Four guides keep a lifting plate level and stop it from turning. I need the moving half of one guide.

Heights are from the underside of the lift's fixed roof. A bronze bush sits in the roof, from 10 mm below that face to 9 mm above it. Its bore is 9.97 mm once pressed in. The moving plate's underside travels from 11 to 31 mm above the datum. The plate is 9.5 mm thick and has a 5.5 mm hole over each bush. Below the roof, 90 mm are free.

The four guides share a tipping moment of 1.5 N m. The lift makes a few hundred strokes a day indoors, with an occasional drop of oil. Each bench takes four, so 600 a year.

A plain round pin of C45 steel, 9.91 mm in diameter, runs in the bronze with 0.06 mm of clearance. That is free enough for four guides side by side.

The length comes from the top of the stroke. The pin hangs 48 mm below the plate, so its foot is then 17 mm below the datum, still 7 mm beyond the bush. The whole bush therefore guides it at both ends of travel. A 1 mm chamfer on the foot leads it in at assembly.

The load is small: 1.5 N m over four pins and 19 mm of bush is about 20 N at each end of a bush.

The top is square and has an M5 thread 12 mm deep. A screw through the plate's larger hole pulls the pin's face flat against the plate, once it has found its place. The pin is turned with tailstock support, tapped and parted off; then its foot is chamfered.

CAD program (OpenSCAD, mm):

```openscad
// Lift post. z = 0 is its top face, on the moving plate's underside: 11 to 31 mm above the roof's underside.

$fn = 96;

eps = 0.01;
PITCH = 0.8;  // M5
CORE = 4.2;
LIFT_POST = [10, 48];

// Blind threads, drilled three pitches deeper.
module tap(d, depth) {
    translate([0, 0, -depth])
        cylinder(d = d, h = depth + eps);
    translate([0, 0, -depth - 3 * PITCH])
        cylinder(d = CORE, h = depth + 3 * PITCH);
}

module lift_post() {
    d = LIFT_POST[0] - 0.09;  // the bush closes by 0.03 as it is pressed in
    length = LIFT_POST[1];
    difference() {
        rotate_extrude()
            polygon([
                [0, -length],
                [d / 2 - 1, -length],
                [d / 2, -length + 1],
                [d / 2, 0],
                [0, 0]
            ]);
        tap(5, 12);
    }
}

lift_post();
```
